Each display of a flight simulator has a glass mirror mounted on its thin rear cover. A pair of stiffeners must keep that mirror still; this is one of them.

- Cover: 3 mm aluminium, welded to the stiffener. It is screwed to a frame at points 848 mm apart, on the stiffener's centre line.
- The frame's inner faces are 808 mm apart, and the stiffener lies between them.
- A mounting plate, 210 mm wide and 15 mm thick, is welded between the two stiffeners at mid-length.
- The mirror's boss, 200 mm across, stands on that plate. Beside it the mirror's back passes 46 mm in front of the cover.
- Mirror and plate weigh 16.4 kg and feel up to 15 m/s² square to the cover.
- The mirror may shift 0.5 mm at most.
- 96 a year.

Stiffness decides, not strength. Each rib carries half of 16.4 kg × 15 m/s², or 123 N, at the middle of an 848 mm span.

I take 40 × 40 × 3 mm box section in 6063-T6, which welds to the cover and the plate. With its rounded corners its second moment is 96,000 mm⁴, so it bends by FL³/48EI = 0.23 mm. It stops 24 mm short of the screws, and there a 40 mm strip of bare cover carries 62 N at each end and gives another 0.05 mm. That makes 0.28 mm of the 0.5 mm allowed. The stress is only about 5 MPa in the rib and 25 MPa in the cover.

At 40 mm deep, the rib stays 6 mm behind the mirror's back. Its inner face meets the mounting plate 105 mm from the middle, 5 mm outside the mirror's boss.

It is sawn square to 800 mm, which leaves 4 mm to the frame at each end. The cover with its mirror can then be put in and taken out without catching. There are no holes: the cover's own screws carry the load into the frame.

The part in FreeCAD (millimetres):

```python
"""Mirror rib."""

import FreeCAD as App
import Part
from FreeCAD import Vector

HOOD_HALF_HEIGHT = 440
BACK_BOX = (40, 40, 3)  # w, h, wall

w, h, wall = BACK_BOX
length = 2 * (HOOD_HALF_HEIGHT - w)


def rounded_bar(w, h, radius):
    """A bar along z, centred on the origin, with its long edges rounded."""
    bar = Part.makeBox(w, h, length, Vector(-w / 2, -h / 2, 0))
    long_edges = [e for e in bar.Edges if e.BoundBox.ZLength > length / 2]
    return bar.makeFillet(radius, long_edges)


outside = rounded_bar(w, h, 1.5 * wall)
inside = rounded_bar(w - 2 * wall, h - 2 * wall, 0.5 * wall)
rib = outside.cut(inside)

result = rib
Part.show(result)
```
